Design the middle deck of a robot drive's box. It ties the side plates and carries wiring; belt forces bypass it. Datum: deck centre, front at −y, sizes in mm.

- Side plates: inner faces x ±96.5, M4 screws at y ±30, reaching 8 in. Covers: y ±95.
- Corner bars on top: M4 at (±82, ±85.5).
- Two upright drives, 50 square with the corners turned to 68 across, 78.86 from centre at 45° and 135°, squared to those lines; they slide 3 inward, 1.5 outward.
- Their M5 clamp screws, driven from below: 5 and 20.4 inward of each drive's axis, 42.85 to either side.
- Connector panel: x −50 to 82, back face y −91.6, M3 at x −40, 16, 72.
- Board spacers, M3: (±34, −58), (±34, −86).
- Cable clips, M4: (15.5, −38), (73.5, −38).
- Earth screws, M4: x 86, y −22, −11, 0.
- Grommet, 18: (−3, −36).

Dry indoor air; 60 a year.

The deck carries little, but it needs threads in its edges and through its face. I mill it from 10 mm 6061-T6 plate: an M4 in the edge then keeps 3 mm of metal above and below. The aluminium stays bare, so the earth screws make contact.

Each drive window is 58 × 53 mm, centred on the drive's travel. That leaves 1.75 mm at both ends of the slide and 1.5 mm at the sides. Its corners are rounded to R7, which leaves a 3.4 mm rim at the rear edge; square corners would leave 0.5 mm. The drives' turned corners pass the R7 with 0.6 mm at either end of the slide, the tightest gap.

The front edge is cut back 3.4 mm as a seat for the panel. The seat runs 7 mm past the panel at each end, so its R6 corners stay clear. Eight 8 mm holes let a driver reach the clamp screws. All upright holes and windows are cut in one set-up; the edges are then tapped in a jig.

CAD program (CadQuery, mm):

```python
"""Shelf. The origin is the centre of its underside."""

import math
import cadquery as cq

PITCH = {3: 0.5, 4: 0.7, 5: 0.8, 6: 1.0, 8: 1.25}
TAP_DRILL = {3: 2.5, 4: 3.3, 5: 4.2, 6: 5.0, 8: 6.8}
CLEAR = {3: 3.4, 4: 4.5, 5: 5.5, 6: 6.6, 8: 9.0}
TAP_RUN_OUT = 3  # pitches drilled past a blind thread
DRILL_POINT = 118
BOX_W = 205
PLATE_D = 190
SIDE_T = 6
DECK_W = BOX_W - 2 * SIDE_T
SHELF_T = 10
SHELF_SCREW_Y = (-30, 30)
SIDE_TAP, COVER_TAP = 10, 8
BAR_Y = 85.5
BAR_FOOT_X = 14.5
BAR_FEET = [(sx * (DECK_W / 2 - BAR_FOOT_X), sy * BAR_Y) for sx in (-1, 1) for sy in (-1, 1)]
PANEL_SCREW_X = (-40, 16, 72)
NOTCH_X, NOTCH_DEPTH, NOTCH_R = (-57, 89), 3.4, 6  # the panel's seat in the shelf's edge
PANEL_BACK = -PLATE_D / 2 + NOTCH_DEPTH
RECEPTACLE_X = (26.5, 62.5)
CENTRES = 78.86
DRIVE_ANGLE = (45, 135)
POST_X = -12.7
POST_Y = 42.85
POST_HOLE_X = (-7.7, 7.7)
TENSION_TRAVEL = (-3, 1.5)  # inward to slip the belt on, outward to tension it
DRIVE_WINDOW, DRIVE_WINDOW_R, DRIVER_HOLE_D = (58, 53), 7, 8
DRIVE_WINDOW_X = CENTRES + sum(TENSION_TRAVEL) / 2
BOARD_Y = -72
BOARD_HOLES = [(x, y) for x in (-34, 34) for y in (-14, 14)]
GROMMET_AT, GROMMET_HOLE_D = (-3, -36), 18
P_CLIP_Y = -38
P_CLIP_REACH = 11
P_CLIPS_AT = [(x + s * P_CLIP_REACH, P_CLIP_Y) for x, s in zip(RECEPTACLE_X, (-1, 1))]  # each loop lies behind a receptacle
EARTH_X = 86
EARTH_Y = (-22, -11, 0)
EARTH_AT = [(EARTH_X, y) for y in EARTH_Y]


def polar(r, angle):
    return r * math.cos(math.radians(angle)), r * math.sin(math.radians(angle))


def swung(x, y, angle):
    """The point (x, y), turned about the deck's centre."""
    c, s = polar(1, angle)
    return x * c - y * s, x * s + y * c


def facing(point, way):
    """A place at the point whose z axis looks along the way."""
    return cq.Plane(origin=point, normal=way).location


def point_length(d):
    return d / 2 / math.tan(math.radians(DRILL_POINT / 2))


def drilled_depth(size, depth):
    return depth + TAP_RUN_OUT * PITCH[size]


def tapped_hole(size, depth):
    """A tapped hole, over a deeper core hole that ends in the drill's point."""
    core, core_depth = TAP_DRILL[size], drilled_depth(size, depth)
    return (
        cq.Workplane("XZ")
        .polyline([
            (0, 0),
            (size / 2, 0),
            (size / 2, -depth),
            (core / 2, -depth),
            (core / 2, -core_depth),
            (0, -core_depth - point_length(core)),
        ])
        .close()
        .revolve(360, (0, 0), (0, 1))
    )


# The tapped holes in the shelf's edges: (mouth, outward direction, thread, depth).
SHELF_EDGE_HOLES = (
    [((s * DECK_W / 2, y, SHELF_T / 2), (s, 0, 0), 4, SIDE_TAP) for s in (-1, 1) for y in SHELF_SCREW_Y]
    + [((x, PANEL_BACK, SHELF_T / 2), (0, -1, 0), 3, COVER_TAP + 1) for x in PANEL_SCREW_X]
)
SLOT_SCREWS = [(POST_X + x, s * POST_Y) for s in (-1, 1) for x in POST_HOLE_X]
DRIVER_HOLES = [swung(CENTRES + x, y, a) for a in DRIVE_ANGLE for x, y in SLOT_SCREWS]
STANDOFFS_AT = [(x, BOARD_Y + y) for x, y in BOARD_HOLES]

notch = (
    cq.Workplane("XY")
    .box(NOTCH_X[1] - NOTCH_X[0], 4 * NOTCH_R, SHELF_T, centered=(True, True, False))
    .edges("|Z")
    .fillet(NOTCH_R)
    .translate((sum(NOTCH_X) / 2, PANEL_BACK - 2 * NOTCH_R, 0))
)
drive_window = (
    cq.Workplane("XY")
    .box(*DRIVE_WINDOW, SHELF_T, centered=(True, True, False))
    .edges("|Z")
    .fillet(DRIVE_WINDOW_R)
    .translate((DRIVE_WINDOW_X, 0, 0))
)

shelf = cq.Workplane("XY").box(DECK_W, PLATE_D, SHELF_T, centered=(True, True, False)).cut(notch)
for angle in DRIVE_ANGLE:
    shelf = shelf.cut(drive_window.rotate((0, 0, 0), (0, 0, 1), angle))

shelf = (
    shelf.faces(">Z")
    .workplane(origin=(0, 0, 0))
    .pushPoints(DRIVER_HOLES)  # the way to the slot screws
    .hole(DRIVER_HOLE_D)
    .pushPoints(BAR_FEET)
    .hole(CLEAR[4])
    .pushPoints(STANDOFFS_AT)
    .hole(3)  # M3
    .pushPoints(P_CLIPS_AT + EARTH_AT)
    .hole(4)  # M4
    .pushPoints([GROMMET_AT])
    .hole(GROMMET_HOLE_D)
)

for mouth, way, size, depth in SHELF_EDGE_HOLES:
    shelf = shelf.cut(cq.Workplane(obj=tapped_hole(size, depth).val().moved(facing(mouth, way))))

result = shelf
```
